This fitting joins a drone's removable left wing to the beam in its body. The wing ends in two lugs, each 10 mm thick and rounded to 13.7 mm about the bolt's axis, 84 mm apart between centres. The gap between them reaches 28 mm from that axis along the spar. They sit on one upright 12 mm shoulder bolt, its shoulder 110 mm long, that is put in from below into a nut plate with two M3 screws, 14 mm inboard of the axis and 5 mm to either side. From the bolt's axis and the lugs' mid-height, the beam's web lies 12 mm behind, with 99 mm of flat height centred 6 mm up, and ends 34 mm inboard. Its M6 screws are 54, 104 and 154 mm inboard, at 26 mm up and 14 mm down. A tie that takes the sweep's twist meets the rear face 27 mm inboard, on M6 screws 46 mm up and 34 mm down. At 3.2 g each lug pulls or pushes with 20.6 kN along a spar swept 33.5°, and the wing lifts with 1.4 kN. The wing slides on from outboard. Twelve a year.

Each lug should load the bolt in double shear, so the head is two clevises with a solid block between them. The block takes half of each lug's force and the outer prong the other half, 10.3 kN. A prong is 7.6 mm thick and 24 mm wide. Beside the bolt hole that gives 113 MPa. The sweep also bends the prong sideways over 19 mm, which makes about 195 MPa at the slot's bottom and calls for 7075-T6.

The slots leave 0.1 mm toward the block and 0.4 mm toward the prongs. Lift therefore bears on the block, and the lugs cannot lever the thin prongs apart. Chamfers lead the lugs in.

Inboard, the fork thins to an 8 mm web, 98 mm high to fit the beam's flat, with two 40 mm holes where the load is spread. The head keeps its full 24 mm where the tie's screws pass.

It is milled from plate, and the bolt hole is reamed through both clevises in line.

The model, in build123d:

```python
"""Left main fork. The main fork is two clevises, one above the other. The wing's bending crosses it as a push in the upper lug and a pull in the lower, each on the bolt in double shear.
The lift bears on the block between them; the lugs never touch the outer prongs, so nothing levers. What is marked rear belongs to the wing's other fork, which takes shear only.
The origin lies on the web's face, straight behind the bolt's axis and 6 above the lugs' mid-height; x points outboard, y up and z forward."""

from build123d import *

CHORD_Z = 545  # the wings' chord plane above the floor
ROOT_LE = 1125
ROOT_CHORD = 1105
MAIN_SPAR, REAR_SPAR = 0.33, 0.67
MAIN_Y, REAR_Y = round(ROOT_LE + MAIN_SPAR * ROOT_CHORD), round(ROOT_LE + REAR_SPAR * ROOT_CHORD)
BEAMS = {  # face of the web, the way its flanges point along y, middle height, depth, flange, thickness, bend radius
    "main": (MAIN_Y, -1, 555, 116, 32, 2.28, 6),
    "rear": (REAR_Y, 1, CHORD_Z, 58, 42, 3.04, 7.6)}
FORKS = {"main": (98, 94, 24, 12, 110), "rear": (36, 18, 20, 8, 35)}  # height on the beam, tongue's height, width, bolt's shoulder and its length
JAWS = {"main": (110, 549), "rear": (FORKS["rear"][0], CHORD_Z)}  # height over a fork's jaws, and of their middle above the floor
LUG_T = 10
LUG_PLAY = (0.1, 0.4)
CLEVIS_X, CLEVIS_R, CLEVIS_LEAD = (642, 655), 5, 1  # the main fork's head and its two slots begin here; their corners and lead-in
FORK_HOLES, FORK_HOLE = (545, 595), 40  # lightening holes in the main fork's web
ANCHOR_SCREWS = [(-14, -5), (-14, 5)]
BOLT_PLAY = 0.03
FORK_X = (506, 636, 652, 692)
FORK_WEB = 8
THROAT_R = 6
WING_BOLT_X = 674
TIE_X = 647
TIE_EDGE = 9
PIVOT_X = 570
LEDGE_SCREW_X = (-50, 0, 50)
LEDGE_SCREW_Z = 535
PITCH = {3: 0.5, 4: 0.7, 5: 0.8, 6: 1, 8: 1.25, 10: 1.5, 12: 1.75}
CLEAR = {3: 3.4, 4: 4.5, 5: 5.5, 6: 6.6, 8: 9, 10: 10.5}
Y = Vector(0, 1, 0)
Z = Vector(0, 0, 1)
ON_FLOOR = (Align.CENTER, Align.CENTER, Align.MIN)


def rod(at, way, d, length):
    return Solid.make_cylinder(d / 2, length, Plane(origin=at, z_dir=way))


def drilled(holes):
    """Cutters for holes (mouth, direction, diameter, depth, kind); a blind thread's tap drill goes three pitches further, and a blind hole ends in the drill's point."""
    cutters = []
    for at, way, d, depth, kind in holes:
        at, way = Vector(at), Vector(way)
        cutters.append(rod(at - way * 2, way, d, depth + 2))
        if kind == "blind tap":
            cutters.append(rod(at, way, d - PITCH[d], depth + 3 * PITCH[d]))
        elif kind == "blind":
            cutters.append(Solid.make_cone(d / 2, 0, 0.3 * d, Plane(origin=at + way * depth, z_dir=way)))
    return cutters


def fork_screws(which):
    """x and z of the screws through a fork and its beam; the lower row goes on into a ledge behind the beam's web."""
    rows = (LEDGE_SCREW_Z, 2 * BEAMS[which][2] - LEDGE_SCREW_Z) if which == "main" else (LEDGE_SCREW_Z,)
    return [(PIVOT_X + x, z) for z in rows for x in LEDGE_SCREW_X]


def fork_holes(which, hand):
    way = -BEAMS[which][1] * hand
    return [((way * (x - WING_BOLT_X), z - BEAMS[which][2], FORK_WEB), -Z, CLEAR[6], FORK_WEB, "") for x, z in fork_screws(which)]


def jaw_holes(which, hand):
    """The bolt's ground shoulder passes all the jaws, and its thread runs into the anchor nut that is screwed on top."""
    (_, tongue, width, bolt, _), (height, middle), way = FORKS[which], JAWS[which], -BEAMS[which][1] * hand
    top = middle + height / 2 - BEAMS[which][2]
    return [((0, top - height, width / 2), Y, bolt + BOLT_PLAY, height, "ream")] + [((way * x, top, width / 2 + y), -Y, 3, (height - tongue) / 2, "tap") for x, y in ANCHOR_SCREWS]


def tie_screws(which, hand):
    """The holes by which a fork is screwed to its tie."""
    height, _, width, *_ = FORKS[which]
    return [((-BEAMS[which][1] * hand * (TIE_X - WING_BOLT_X), side * (height / 2 - TIE_EDGE), width), -Z, CLEAR[6], width, "") for side in (-1, 1)]


LUG_PITCH = FORKS["main"][1] - LUG_T
which = "main"
hand = 1

(height, tongue, width, *_), (jaws, middle) = FORKS[which], JAWS[which]
way, middle = -BEAMS[which][1] * hand, middle - BEAMS[which][2]
inner, step, throat, outer, head, slot = (way * (x - WING_BOLT_X) for x in FORK_X + CLEVIS_X)
with BuildPart() as fork:
    with BuildSketch() as outline:
        with Locations(((inner + outer) / 2, 0)):
            RectangleRounded(abs(outer - inner), height, 4)
        if which == "main":
            with Locations(((head + outer) / 2, middle)):
                RectangleRounded(abs(outer - head), jaws, 4)
            fillet(outline.vertices().sort_by_distance((head, -height / 2))[0], CLEVIS_R)
            with Locations([(slot + way * 40, middle + side * (LUG_PITCH + LUG_PLAY[1] - LUG_PLAY[0]) / 2) for side in (-1, 1)]):
                RectangleRounded(80, LUG_T + sum(LUG_PLAY), CLEVIS_R, mode=Mode.SUBTRACT)
            chamfer(outline.vertices().group_by(Axis.X)[-1 if way > 0 else 0].sort_by(Axis.Y)[1:-1], CLEVIS_LEAD)
            with Locations([(way * (x - WING_BOLT_X), 0) for x in FORK_HOLES]):
                Circle(FORK_HOLE / 2, mode=Mode.SUBTRACT)
        else:
            with Locations((throat + way * 40, 0)):
                RectangleRounded(80, tongue + 0.2, THROAT_R, mode=Mode.SUBTRACT)
    extrude(amount=width)
    with Locations((step - way * 100, 0, FORK_WEB)):
        Box(200, 2 * height, width, align=ON_FLOOR, mode=Mode.SUBTRACT)
    add(drilled(fork_holes(which, hand) + jaw_holes(which, hand) + tie_screws(which, hand)), mode=Mode.SUBTRACT)

result = fork.part
```
